A crawler's front idler runs in a sliding yoke. Two side bars hold its axle, and this cross plate joins them and takes the push of the recoil spring. Measure from the idler's axis height and the track's middle plane.

- Bars: 10 mm thick and 70 mm high, centred on the axis height, with inner faces 64 mm from the middle. Their square ends butt against the plate.
- Frame cheeks: 75 mm from the middle on each side; the yoke slides between them.
- Guide rails: from 65 mm outward, starting 35.3 mm above and below the axis height.
- Push rod: 28 mm above the axis height, on the middle plane, with a 40 mm shoulder that bears on the plate and an M20 thread, 20 mm long, that holds it.
- Greatest push: 27.5 kN.
- Mud and shock. Build quantity is 200 a year.

The plate is a short beam: 27.5 kN in the middle, carried by two bars 138 mm apart. That bends it with 27.5 × 138 / 4 = 950 N m. I use 20 mm S355, laser-cut, which also gives the M20 thread its full length.

The rod sits above the bars' centre, so the plate grows a hump there, up to 58 mm above the axis height. Across the hole 73 mm of height is left. With 20 mm thickness the modulus is 4,870 mm³ and the stress 195 MPa, a little over half of yield. The hump also backs the whole 40 mm shoulder, with 10 mm above it.

At the bars the plate is 70 mm high, like them, and 148 mm wide. It ends flush with their outer faces and clears each cheek by 1 mm. The hump narrows from 104 to 60 mm, so it passes inside the guide rails.

CAD program (CadQuery, mm):

```python
"""Yoke plate."""

import cadquery as cq

LUG_H = 32
CARCASS = 20
TREAD_Z = LUG_H + CARCASS
IDLER_R = 148
IDLER = (-62, TREAD_Z + IDLER_R)
YOKE_HALF = 64
YOKE_H = 70
YOKE_T = 20
RECOIL_Z = 228

rise = RECOIL_Z - IDLER[1]
half = [(YOKE_HALF + 10, -YOKE_H / 2), (YOKE_HALF + 10, YOKE_H / 2), (52, YOKE_H / 2), (30, rise + 30)]
plate = (
    cq.Workplane("XY")
    .polyline([*half, *((-x, y) for x, y in reversed(half))])
    .close()
    .moveTo(0, rise)
    .circle(20 / 2)
    .extrude(YOKE_T)
    .edges("|Z")
    .edges(">Y")
    .fillet(10)
)

result = plate
```
